Closes the underside of a vertical motor above a coolant tank and holds its lower bearing. Heights are from the housing's lower face.
- Housing: 92 mm H7 bore, 7.5 mm deep; M3 threads on a 99 mm circle at 0, 90, 180 and 270°.
- Bearing: 35 mm outside, 11 mm wide, lower face at -7. It presses down with about 130 N.
- Shaft: 14 mm below the bearing, 3,500 rpm. No part may rub on it.
- Winding: reaches down to +8 between radii 24 and 40 mm.
- Plastic support below: takes a 106 mm rim, 3 mm thick. Its four lugs fill the corners beyond 34.5 mm one way and 28.1 mm the other.
- Splashes from below; IP54.
- One per motor, 6,000 a year.

The bearing must sit true to the housing, and coolant must stay out without a rubbing seal. The shield is die-cast in A380. Spigot, rim, O-ring groove, bearing seat and shaft gap are then turned in one chucking, so they share an axis.

The spigot has 0.04 mm play in the 92 mm bore. Its groove, 88 mm at the root, leaves 2 mm for a 2.5 mm O-ring, a squeeze of 20%. The bearing stands on a shoulder that takes the 130 N.

Below it a nose surrounds the shaft with 0.2 mm clearance a side over 9 mm. Two grooves in it hold grease, which blocks the gap against splashes.

The plate is 3 mm thick, with six ribs between bearing hub and spigot. They rise 4 mm, and the spigot 7 mm, so both stay under the winding. Four notches clear the support's lugs by about 0.5 mm.

CAD program (CadQuery, mm):

```python
"""End shield. Screwed to the housing, it carries the lower bearing and centres the pump support; a narrow, greased gap in its nose shuts the motor round the shaft.
Heights here are from the pump's feet: the housing's lower face, the brief's zero, is at JOINT_Z = 254."""

import math
import cadquery as cq

M3_CLEAR = 3.6
CAST_DRAFT = 2
JOINT_Z = 254
RING_R = 60
REGISTER_R = 46
TIE_R = 52
TIE_ANGLES = (40, 140, 220, 320)
TIE_POCKET = 4.8
SLIP_FIT = 0.04
BEARING_D = 35
BEARING_W = 11
LOWER_BEARING_Z = 247
HUB_R = 21.5
ABUTMENT_R = 14
SHIELD_R = 53
SHIELD_T = 3
SHIELD_RIM_R = 41
SPIGOT_H = 7
SHIELD_SCREW_R = 49.5
NOSE_Z, NOSE_R, NOSE_GAP, GREASE_Z, GREASE_D, GREASE_W = 236, 11, 0.2, (238, 241), 16, 1.3
MOTOR_ORING, GROOVE_Z, GROOVE_W = (88, 2.5), 255.7, 3.3
SHAFT_D = 14


def polar(radius, angle):
    return radius * math.cos(math.radians(angle)), radius * math.sin(math.radians(angle))


TIES = [polar(TIE_R, a) for a in TIE_ANGLES]
SHIELD_SCREWS = [polar(SHIELD_SCREW_R, a) for a in range(0, 360, 90)]


def revolved(*points):
    """Feature: a section of (radius, height) or (radius, height, corner radius), turned about the upright axis."""
    outline = [p[:2] for p in points]
    section = cq.Sketch().polygon(outline + outline[:1])
    for r, z, corner in (p for p in points if len(p) == 3):
        section = section.reset().vertices(cq.selectors.NearestToPointSelector((r, z, 0))).fillet(corner)
    return cq.Workplane("XZ").placeSketch(section.reset()).revolve(360, (0, 0, 0), (0, 1, 0))


def tie_corner(grow):
    """The notch for one of the support's four lugs, open to the side: a pocket round the lug's screw, grown to clear the lug."""
    x, y = (v - TIE_POCKET - grow for v in TIES[0])
    return (
        cq.Sketch()
        .polygon([(x, y), (RING_R, y), (RING_R, RING_R), (x + 0.5, RING_R), (x, y)])
        .vertices(cq.selectors.NearestToPointSelector((x, y, 0)))
        .fillet(TIE_POCKET + grow)
        .reset()
    )


def shield_openings():
    """Holes for the shield's own screws, and notches that clear the pump support's lugs."""
    plane = cq.Workplane("XY", origin=(0, 0, JOINT_Z - SHIELD_T))
    notches = (
        plane.placeSketch(tie_corner(1))
        .extrude(SHIELD_T + 0.5, taper=CAST_DRAFT)
        .mirror("XZ", union=True)
        .mirror("YZ", union=True)
    )
    holes = plane.pushPoints(SHIELD_SCREWS).circle(M3_CLEAR / 2).extrude(SHIELD_T + 0.5, taper=CAST_DRAFT)
    return notches.union(holes)


gap, spigot, root, seat = SHAFT_D / 2 + NOSE_GAP, REGISTER_R - SLIP_FIT / 2, MOTOR_ORING[0] / 2, BEARING_D / 2
under, top, foot, mouth = JOINT_Z - SHIELD_T, JOINT_Z + SPIGOT_H, LOWER_BEARING_Z - 4, LOWER_BEARING_Z + BEARING_W + 1
shield = revolved(
    (gap, NOSE_Z), (NOSE_R - 0.3, NOSE_Z), (NOSE_R, foot, 1), (HUB_R, foot, 1.5), (HUB_R + 0.3, under, 1),
    (SHIELD_R, under), (SHIELD_R, JOINT_Z), (spigot, JOINT_Z),
    (spigot, GROOVE_Z), (root, GROOVE_Z), (root, GROOVE_Z + GROOVE_W), (spigot, GROOVE_Z + GROOVE_W), (spigot, top - 0.5), (spigot - 0.5, top),
    (SHIELD_RIM_R + 0.5, top), (SHIELD_RIM_R, JOINT_Z, 1), (HUB_R, JOINT_Z, 1), (HUB_R - 0.4, mouth), (seat + 0.5, mouth), (seat, mouth - 0.5),
    (seat, LOWER_BEARING_Z), (ABUTMENT_R, LOWER_BEARING_Z), (ABUTMENT_R - 1, foot + SHIELD_T), (gap + 1, foot + SHIELD_T), (gap, foot + SHIELD_T - 1),
)
ribs = (
    cq.Workplane("XY", origin=(0, 0, JOINT_Z))
    .polarArray((HUB_R + SHIELD_RIM_R) / 2, 30, 360, 6)
    .rect(SHIELD_RIM_R - HUB_R + 3, SHIELD_T)
    .extrude(4, taper=5)
)
shield = shield.union(ribs).cut(shield_openings())
for z in GREASE_Z:
    shield = shield.cut(cq.Workplane("XY", origin=(0, 0, z)).circle(GREASE_D / 2).extrude(GREASE_W))

result = shield
```
